In our tube fitting, one ring has to seal between the tube and the body, and also close a second, harder ring onto the tube. Design the sealing ring.

The tube is stainless, 12.7 mm, 12.83 at most, and up to about 200 HV. The body offers a cone at 20° to the axis, opening from 12.9 to 15.1 mm. Use the point where that cone measures 13.3 mm as datum. The hard ring's nose, 13.3 mm across, starts 6.7 mm behind the datum. From there it widens at 40° to a 14.7 mm waist.

A nut surrounds the assembly and advances 1.59 mm with 16 to 21 kN. Its bore is 17.8 mm and, when finger tight, narrows at 30° from 7.0 mm behind the datum. The seal meets high vacuum, dry gas at 240 bar when cold, and 315 °C. Plan for 10,000 a year.

Because the nose sees the gas, the ring is 316. It is drawn to about 300 HV, harder than the tube, yet it can still yield into a seal. It is turned from bar and electropolished.

The bore is 12.9 mm, which passes the largest tube. The nose is 13.3 mm across, a land only 0.2 mm thick, so the part is not tumbled. Its outside tapers at 15°. In a 20° cone the nose therefore touches first and is pressed inward; 0.1 / tan 20° = 0.27 mm of travel closes it on a 12.7 mm tube.

The rear mouth is a 45° cone, 14.9 mm across, wide enough for the hard ring's 14.7 mm waist. That ring's nose rests 0.8 mm inside the mouth, so the length is 6.7 + 0.8 = 7.5 mm. The outside is 15.6 mm, which leaves 0.8 mm to the nut's bore at the rear when finger tight.

The model, in FreeCAD:

```python
"""Front ferrule."""

from math import radians, tan

import FreeCAD as App
import Part
from FreeCAD import Vector

TUBE_BORE = 12.9  # in socket, ferrules and nut: ASTM A269 tube is 12.83 at most
NOSE_D, FERRULE_D = 13.3, 15.6
FRONT_L, FRONT_ANGLE = 7.5, 15
CAM_D, CAM_ANGLE = 14.9, 45  # rear mouth that closes the back ferrule


def taper(large_d, small_d, angle):
    """Length of a cone between two diameters, at an angle to the axis."""
    return (large_d - small_d) / 2 / tan(radians(angle))


points = [
    Vector(TUBE_BORE / 2, 0, 0),
    Vector(NOSE_D / 2, 0, 0),
    Vector(FERRULE_D / 2, 0, taper(FERRULE_D, NOSE_D, FRONT_ANGLE)),
    Vector(FERRULE_D / 2, 0, FRONT_L),
    Vector(CAM_D / 2, 0, FRONT_L),
    Vector(TUBE_BORE / 2, 0, FRONT_L - taper(CAM_D, TUBE_BORE, CAM_ANGLE)),
]
profile = Part.Face(Part.makePolygon(points + points[:1]))
ferrule = profile.revolve(Vector(0, 0, 0), Vector(0, 0, 1), 360)

result = ferrule
Part.show(result)
```
